In a three-pole DC surge protector, this conductor joins a wire terminal to a low-lying plug socket. Take heights from the mounting plate and x from the rail's centre. Its inner end lies in a plastic nest, 7.7 mm wide, at 9.6 mm and carries a welded spring socket for a 7 mm wide blade. Both are centred at x = 11.4, and the socket's foot measures 7.5 mm along x. Its outer end passes through a steel cage at x = 34.5, 12 mm long and 8.2 mm wide inside, which squeezes the wire against the bar's underside at 24 mm. Between socket and cage, the plug bay's wall reaches out to x = 21.4, and from x = 26.8 a plastic wall carries the bar at 24 mm in a notch 7.8 mm wide. An M5 screw with a 3.8 mm tip stands on the top face and presses with 4 kN. Surges reach 30 kA (8/20 µs). The yearly quantity is 180,000.

The two levels ask for a step, so the bar is a Z: a low leg from x = 7.9, a riser at 23.8 and a high leg that ends at 40.5, level with the cage's end. The low leg starts at the blade's edge, so the socket's foot overhangs it by 0.25 mm; the other 7.25 mm lie on copper for the weld. The riser stands 1.4 mm off the bay's wall, and its upper bend ends where the notch begins.

I shear and form it from hard-rolled copper strip, 7.5 x 2 mm, and tin it. The width leaves 0.35 mm a side in the cage, 0.15 mm in the notch and 0.1 mm in the nest. The surge doesn't set the thickness: 15 mm² of copper warms by well under 1 K. The screw does. 4 kN on a 3.8 mm tip is about 350 MPa, above the strip's yield of 250 MPa, so the tip will mark the copper, and 2 mm leaves sound metal under the dent.

The inside bend radius equals the thickness, which hard-rolled copper takes without cracking. One width and one thickness throughout mean that the die only shears and bends.

CAD program (CadQuery, mm):

```python
"""Terminal bar."""

import cadquery as cq

RAIL_H = 7.5
SCREW_X = 34.5
SEAT_Z = RAIL_H + 2.1
BLADE_X = 11.4
BLADE_W = 7
CAGE_L = 12
BAR_T, BAR_W, BAR_Z, RISER_X = 2, 7.5, 24, 23.8

x_start = BLADE_X - BLADE_W / 2
x_end = SCREW_X + CAGE_L / 2
riser_left = RISER_X - BAR_T / 2
riser_right = RISER_X + BAR_T / 2

# Corners on the inside and the outside of the two bends
inner = [(riser_left, SEAT_Z + BAR_T), (riser_right, BAR_Z)]
outer = [(riser_right, SEAT_Z), (riser_left, BAR_Z + BAR_T)]


def edges_at(corners):
    """Selector for the edges across the strip at these two corners."""
    (x1, z1), (x2, z2) = corners
    return cq.selectors.NearestToPointSelector((x1, 0, z1)) + cq.selectors.NearestToPointSelector((x2, 0, z2))


result = (
    cq.Workplane("XZ")
    .polyline(
        [
            (x_start, SEAT_Z),
            outer[0],
            inner[1],
            (x_end, BAR_Z),
            (x_end, BAR_Z + BAR_T),
            outer[1],
            inner[0],
            (x_start, SEAT_Z + BAR_T),
        ]
    )
    .close()
    .extrude(BAR_W / 2, both=True)
    .edges(edges_at(inner))
    .fillet(BAR_T)
    .edges(edges_at(outer))
    .fillet(BAR_T + BAR_T)
)
```
